- A tower slides sideways on two parallel bars. This piece passes the push of a hydraulic cylinder into the tower.
- Datum: the front bar's axis. The rear bar is 530 mm behind it and the cylinder 265 mm behind it, all at one height and parallel.
- Round each bar is a steel sleeve of 100 mm outside diameter, which belongs to the tower.
- The cylinder's rod is 30 mm thick and ends in an M16 thread, 30 mm deep.
- Two ribs, 12 mm thick and 460 mm long, join the piece to a tower cheek 90 mm away. Their near faces are 45 mm above and below the axes.
- Force: up to 42 kN along the rod, in both directions.
- Rain and site dust. 40 a year.

The 42 kN acts square to the plate, midway between two supports 530 mm apart. A bare 15 mm plate would see 42 x 0.53 / 4 = 5.6 kN·m and well over 1000 MPa, so the ribs have to carry the bending. The plate only brings the rod's force to them across the 90 mm between their faces, and ties them to the sleeves.

It is laser cut from 15 mm S355 and welded. The outline wraps both sleeves with a radius of 63 mm and runs straight between them, 126 mm high. That leaves 13 mm round the sleeves, and 6 mm outside each rib for its weld.

The sleeve holes are 100.4 mm, so the sleeves slide in before welding. The rod is held by an M16 bolt through a 17.5 mm hole, whose play lets the rod find its own line.

The part in CadQuery (millimetres):

```python
"""Shift lug. x runs to the rear and y upward; the front bar's axis is at x = 1700, y = 635. The rod and the ribs meet the face at z = 0."""

import cadquery as cq

FRAME_T = 15
BAR_Y = (1700, 2230)
BAR_Z = 635
SHIFT_Y = 1965
SLEEVE_D = 100
SLIP = 0.2

lug_d = SLEEVE_D + 2 * 13

lug = (
    cq.Workplane("XY")
    .pushPoints([(sum(BAR_Y) / 2, BAR_Z)])
    .slot2D(BAR_Y[1] - BAR_Y[0] + lug_d, lug_d)
    .pushPoints([(y, BAR_Z) for y in BAR_Y])
    .circle(SLEEVE_D / 2 + SLIP)
    .pushPoints([(SHIFT_Y, BAR_Z)])
    .circle(17.5 / 2)
    .extrude(FRAME_T)
)

result = lug
```
